After a harvesting robot has cut a tomato truss, two jaws hold it by its stalk, and each jaw needs a soft face that grips without crushing. The jaws' flat aluminium faces are at least 52 mm long and 10 mm high, stand parallel and 10 mm apart when shut, and the two soft faces should then just meet. A spring presses them together with 17 N at mid-length, which is 52 mm from the pivot on which one jaw swings; the truss weighs up to 0.8 kg, and the stalk is wet with sap or dew. With one on each jaw, 120 are needed a year.

Each pad fills half of the 10 mm gap, so it is 5 mm thick, and the same piece serves both jaws. That depth lets the surface close round a stalk instead of touching it along a line. To hold 7.8 N with 17 N on each side, the friction must reach 7.8 / 34 = 0.23. At the tip, 78 mm from the pivot, the spring gives only 17 x 52 / 78 = 11.3 N, and the friction must reach 7.8 / 22.6 = 0.35. Soft rubber should give that even when wet, but it has to be tried on real stalks, held at the tip.

I choose silicone because sap and washing don't harden it. The pad runs the full 52 mm, so a stalk meets rubber wherever it enters. At 9 mm high it stays inside the jaw's face, with no free edge for leaves to peel up, and the corners are rounded by 1 mm for the same reason.

Flat sheet of the right thickness needs only a simple knife die; a mould would give nothing more. The pad is glued on with silicone adhesive, since other glues hardly stick to it, and can be cut off when worn.

The part in CadQuery (millimetres):

```python
"""Grip pad."""

import cadquery as cq

CUTTER_T = 10
TIP_X = 220
GRIP_T = 5
GRIP_X0 = 168

result = (
    cq.Workplane("XY")
    .box(TIP_X - GRIP_X0, CUTTER_T - 1, GRIP_T, centered=(True, True, False))
    .edges("|Z")
    .fillet(1)
)
```
